- Carries the wash water through a drone's spray lance, from the inlet fitting to the nozzle fitting.
- Fittings: stainless steel 304, each with a socket 8.1 mm in diameter and 20 mm deep. The socket floors are 1,260 mm apart.
- Water passage in both fittings: 6 mm.
- It lies inside an aluminium tube with a 22 mm bore, which carries all bending.
- Water: warm and purified, 14 l/min at 120 bar. Every finished line is tried at 180 bar.
- It flies, so weight counts.
- 50 a year.

Purified water attacks many metals, and the joints must hold 180 bar. So I use drawn 304 tube, which can be welded to fittings of the same steel.

The sockets suit a standard 8 × 1 mm tube, and its 6 mm bore continues the passage in the fittings without a step. Sawn to 1,260 mm, it reaches both socket floors.

At 120 bar the hoop stress at the bore is 12 × (4² + 3²) / (4² - 3²) = 43 MPa, and at the 180 bar trial 64 MPa. The steel yields at about 200 MPa.

At 14 l/min the water runs at 8.3 m/s and loses roughly 1.5 bar along the tube, little out of 120. With a 4 mm bore the loss would be about seven times as great. The part needs no holes or bends.

CAD program (FreeCAD, mm):

```python
"""Lance liner."""

import FreeCAD as App
import Part
from FreeCAD import Vector

LANCE_L = 1290
LINER_D = 8
LINER_WALL = 1
FITTING_PLUG = 25
LINER_SEAT = 20
WELD_NECK = (11, 10)
NECK_TOP = FITTING_PLUG + WELD_NECK[1]
LINER_START = NECK_TOP - LINER_SEAT
LINER_L = LANCE_L - 2 * LINER_START
WATER_BORE = LINER_D - 2 * LINER_WALL
bore = WATER_BORE
d = LINER_D
length = LINER_L

ring = Part.makeCylinder(d / 2, length)
ring = ring.cut(Part.makeCylinder(bore / 2, length + 2, Vector(0, 0, -1)))

result = ring
Part.show(result)
```
